The bore of a C-shaped radiotherapy machine needs a smooth inner wall beside the patient, made in two equal halves that meet at the middle of the C; 24 halves a year. The wall runs through a slit in the moving head, between radii of 610 and 638 mm, so it can be held only at the C's two tips. Each tip has a flat face 437 mm past the axis, with six M8 threads in a row, 512 mm from the axis and 150 mm apart. The face may be covered to 560 mm from the axis. Across the bore there is room for a width of 900 mm. It carries its own weight, is wiped with disinfectant, and should stop some of the radiation scattered along the slit.

Nothing supports the wall between the tips, so its own sag decides its thickness. In 10 mm plate it sags about 3 mm by estimate, and the slit leaves 9 mm on each side. Sag grows with 1 / t²: at 6 mm it would be about 8 mm, with only 11 free. Steel of 10 mm also absorbs part of the scatter.

304 stainless stands the disinfectant, and is polished because the patient looks at it.

Each half is a plate 890 mm wide, rolled to 619 mm inner radius over about 126°. A short flat follows, then a bend of 15 mm inner radius, one and a half times the thickness. It ends in a flange that lies on the tip's face, with six 9 mm holes for the M8 screws. The other end is left square, to be butt-welded to the second half. One full-length piece would be about 3 m long and awkward to roll and bend at both ends.

The model, in FreeCAD:

```python
"""Liner half."""

import math

import FreeCAD as App
import Part
from FreeCAD import Vector

TIP = 440  # the crescent is cut off this far past its axis
CAP_T = 3
LINER_R, LINER_T, LINER_HALF = 619, 10, 445  # held only at its tips, it sags 3 in the head's slit, which leaves it 9
LINER_SCREWS, LINER_SCREW_V = (-375, -225, -75, 75, 225, 375), 512


def polar(r, angle):
    return Vector(r * math.cos(math.radians(angle)), r * math.sin(math.radians(angle)), 0)


CLEAR = {3: 3.4, 4: 4.5, 5: 5.5, 6: 6.6, 8: 9, 10: 11, 12: 13.5, 16: 17.5, 20: 22}

LINER_FLANGE_V = 560
LINER_FLAT = 5  # degrees of the liner's circle that stay flat before the end bend


def make_liner_half():
    """Polished plate that closes the bore; two are butt-welded, run through the slit in the head and are screwed to the tips."""
    bend_r = 15
    centre_r, centre_u = LINER_R + LINER_T + bend_r, CAP_T - TIP + bend_r
    end = math.degrees(math.acos(centre_u / centre_r)) - LINER_FLAT
    out, ahead = polar(1, end), polar(1, end + 90)
    lead = (centre_u - centre_r * out.x) / ahead.x
    hinge = out * centre_r + ahead * lead

    def side(r):
        """One side of the sheet's profile, from the weld to the flange's edge."""
        r_bend = centre_r - r
        flat_start = polar(r, end)
        bend_start = flat_start + ahead * lead
        bend_end = hinge + Vector(-r_bend, 0, 0)
        tip = Vector(bend_end.x, LINER_FLANGE_V, 0)
        edges = [
            Part.Arc(polar(r, 0), polar(r, end / 2), flat_start).toShape(),
            Part.LineSegment(flat_start, bend_start).toShape(),
            Part.Arc(bend_start, hinge + polar(r_bend, 180 + end / 2), bend_end).toShape(),
            Part.LineSegment(bend_end, tip).toShape(),
        ]
        return edges, tip

    inner, inner_tip = side(LINER_R)
    outer, outer_tip = side(LINER_R + LINER_T)
    flange_edge = Part.LineSegment(inner_tip, outer_tip).toShape()
    weld_edge = Part.LineSegment(polar(LINER_R + LINER_T, 0), polar(LINER_R, 0)).toShape()
    profile = Part.Face(Part.Wire(inner + [flange_edge] + outer[::-1] + [weld_edge]))
    profile.translate(Vector(0, 0, -LINER_HALF))
    liner = profile.extrude(Vector(0, 0, 2 * LINER_HALF))

    holes = [
        Part.makeCylinder(CLEAR[8] / 2, LINER_T, Vector(CAP_T - TIP - LINER_T, LINER_SCREW_V, x), Vector(1, 0, 0))
        for x in LINER_SCREWS
    ]
    return liner.cut(holes)


result = make_liner_half()
Part.show(result)
```
